Sixteen pistons of a hand-held pipette must move as one, each dose within 3 % over a stroke of 15.9 mm, and this part carries them along two fixed 4 mm rods at x = ±12.5 mm. The pistons stand in a 4 × 4 grid at 3.6 mm pitch round the centre, with 1 mm shanks and heads 1.8 mm wide and 0.8 mm high; a rubber pad 13.2 mm square and 1 mm thick lies on the heads and is to be squeezed 0.2 mm by a steel drive plate, 2.5 mm thick, which has 2.5 mm holes at (−8.8, −4.8) and (8.8, 4.8). At zero the drive plate's underside is 10 mm above the fixed seal plate, on which the carrier must stop after 2 mm of downward travel; it rises 18 mm, against 15 N of seal drag and at most 35 N from the motor, in a space of 21 × 33 mm with round ends, and 3,000 are made a year.

Tilt is what makes the doses unequal, so the bushes use the full 8 mm of height available. With 0.16 mm of play they can rock 0.16/8 = 0.02 rad to either side of square. The corner pistons, 7.6 mm out, then move 0.15 mm up or down. If the tilt reverses within a stroke, the error is 2 × 7.6 × 0.02 = 0.30 mm, or 1.9 % of the stroke: within the 3 %, with 1.1 % left for all other errors.

Acetal runs on steel rods without separate bearings, and moulding forms all holes at once. One bush is round; the other is 0.4 mm longer toward its neighbour, so a small error in the rods' spacing does not jam it.

The plate is 32 × 16 mm and 3.6 mm thick. A recess 13.6 mm square and 1.6 mm deep takes heads and pad: 0.8 + 1 − 1.6 = 0.2 mm of squeeze. The 2 mm floor under it lifts the heads. Its holes are 1.2 mm, so each piston can shift 0.1 mm to follow its own bore.

Two bosses 7.5 mm long, with 1.75 mm pilot holes, take tapping screws through the drive plate. They end 0.5 mm short of the bushes, which alone meet the seal plate.

The part in build123d (millimetres):

```python
"""Piston carrier."""

from build123d import *

PILOT = 1.75
PUMP_LONG = 32
PISTON = 1
PISTON_HEAD = (1.8, 0.8)
PAD, PAD_THICK, PAD_SQUEEZE = 13.2, 1, 0.2  # a rubber pad holds the heads down without play
BORE_PITCH = 3.6
BORES = [(BORE_PITCH * i, BORE_PITCH * j) for i in (-1.5, -0.5, 0.5, 1.5) for j in (-1.5, 1.5, -0.5, 0.5)]
ROD = 4
RODS = [(-12.5, 0), (12.5, 0)]
CARRIER_HIGH = 8
CARRIER_THICK = 3.6
RECESS = PISTON_HEAD[1] + PAD_THICK - PAD_SQUEEZE
DRIVE_SCREWS, DRIVE_BOSS = [(-8.8, -4.8), (8.8, 4.8)], 7.5
CARRIER_WIDE = 16

with BuildPart() as carrier:
    with BuildSketch(Plane.XY.offset(CARRIER_HIGH)):
        SlotOverall(PUMP_LONG, CARRIER_WIDE)
    extrude(amount=-CARRIER_THICK, taper=-0.6)
    for places, d, long in ((RODS, 6.8, CARRIER_HIGH), (DRIVE_SCREWS, 4.4, DRIVE_BOSS)):
        with BuildSketch(Plane.XY.offset(CARRIER_HIGH)):
            with Locations(*places):
                Circle(d / 2)
        extrude(amount=-long, taper=0.6)
    with Locations((0, 0, CARRIER_HIGH)):  # recess for heads and pad
        Box(PAD + 0.4, PAD + 0.4, 2 * RECESS, mode=Mode.SUBTRACT)
    with Locations(*[(x, y, CARRIER_HIGH) for x, y in BORES]):  # the pistons float sideways
        Hole(PISTON / 2 + 0.1)
    with Locations(*[(x, y, CARRIER_HIGH) for x, y in DRIVE_SCREWS]):
        Hole(PILOT / 2)
    with BuildSketch():  # one bush is round, the other a slot
        with Locations(RODS[0]):
            Circle(ROD / 2 + 0.08)
        with Locations(RODS[1]):
            SlotCenterToCenter(0.4, ROD + 0.16)
    extrude(amount=CARRIER_HIGH, mode=Mode.SUBTRACT)

result = carrier.part
```
